In a robot's wrist, a housing swings ±130° between two fork cheeks. One side hangs on its gear; this part carries the other side and lets a drive shaft through its middle. Distances run outward along the swing axis from the wrist's centre.

The cheek has a Ø46 H7 bore from 54 to 62, then a Ø83 recess to 68 with six M4 threads on Ø70. A belt pulley turns from 73 outward.

The swinging housing brings a 40 × 62 × 12 ball bearing at 32 to 44, which must be free to float on this part, and a 40 mm lip seal at 44 to 51. Oil lies inside.

The drive shaft runs in two 12 × 24 × 6 bearings at 42 to 48 and 58 to 64, with a 24 mm outside seal between them.

Allow 1 kN across the bearing. 300 a year.

Everything here shares one axis, so it is a stepped sleeve turned from heat-treated 42CrMo4.

- **Journal:** Ø39.98 from 32 to 52, under both bearing and seal. The 0.02 mm of play lets the bearing float, so the gear on the other side alone sets the housing's position along the axis.
- **Spigot:** Ø45.98, which centres the part in the cheek.
- **Flange:** Ø82 × 6, flush in its recess. M4 heads reach 72, short of the pulley at 73.
- **Bore:** Ø24 for both shaft bearings and their seal, with a Ø21 shoulder at 42 and a circlip groove at 64.

The load hardly matters: 1,000 N × 16 mm / 5,470 mm³ is 3 MPa. Wear does, because the lip rubs in one place for years. Its track is induction hardened, and the journal and bore are ground.

The model, in CadQuery:

```python
"""Trunnion."""

import cadquery as cq

EDGE_BREAK = 0.5
PUSH_FIT = 0.02
CLEARANCE = {4: 4.5}
BEARINGS = {"6901": (12, 24, 6)}
CIRCLIPS = {24: (25.2, 1.2)}
GROOVE_PLAY = 0.1


def clip_groove(size, z, side=1):
    """The groove of a circlip that lies against a face at z, above it (side 1) or below."""
    d, thickness = CIRCLIPS[size]
    return d, *sorted((z, z + side * (thickness + GROOVE_PLAY)))


POCKET_FLOOR = 68
TRUNNION_FLANGE = 6
CROSS_BEARINGS = (42, 58)
SUPPORT_BEARING = 32
CROSS_CIRCLIP = clip_groove(24, CROSS_BEARINGS[1] + BEARINGS["6901"][2])
OUTSIDE = ((40 - PUSH_FIT, SUPPORT_BEARING, 52), (46 - PUSH_FIT, 52, 62), (82, 62, POCKET_FLOOR))
INSIDE = ((21, SUPPORT_BEARING, CROSS_BEARINGS[0]), (24, CROSS_BEARINGS[0], POCKET_FLOOR))


def contour(steps, side=1):
    """The corners (diameter, z) of turned steps, each outer edge broken; side is -1 in a bore."""
    points = []
    for k, (d, z0, z1) in enumerate(steps):
        drops = [side * (d - steps[n][0]) / 2 if 0 <= n < len(steps) else EDGE_BREAK for n in (k - 1, k + 1)]
        first, last = (min(max(drop, 0), EDGE_BREAK) for drop in drops)
        points += [(d - 2 * side * first, z0), (d, z0 + EDGE_BREAK * (first > 0)), (d, z1 - EDGE_BREAK * (last > 0)), (d - 2 * side * last, z1)]
    return list(dict.fromkeys(points))


profile = [(d / 2, z) for d, z in contour(OUTSIDE) + contour(INSIDE, -1)[::-1]]
trunnion = cq.Workplane("XZ").polyline(profile).close().revolve(360, (0, 0, 0), (0, 1, 0))

groove_d, groove_z0, groove_z1 = CROSS_CIRCLIP
groove = cq.Workplane("XY", origin=(0, 0, groove_z0)).circle(groove_d / 2).extrude(groove_z1 - groove_z0)
trunnion = trunnion.cut(groove)

screws = (
    cq.Workplane("XY", origin=(0, 0, POCKET_FLOOR))
    .polarArray(70 / 2, 30, 360, 6)
    .circle(CLEARANCE[4] / 2)
    .extrude(-TRUNNION_FLANGE)
)
trunnion = trunnion.cut(screws)

result = trunnion
```
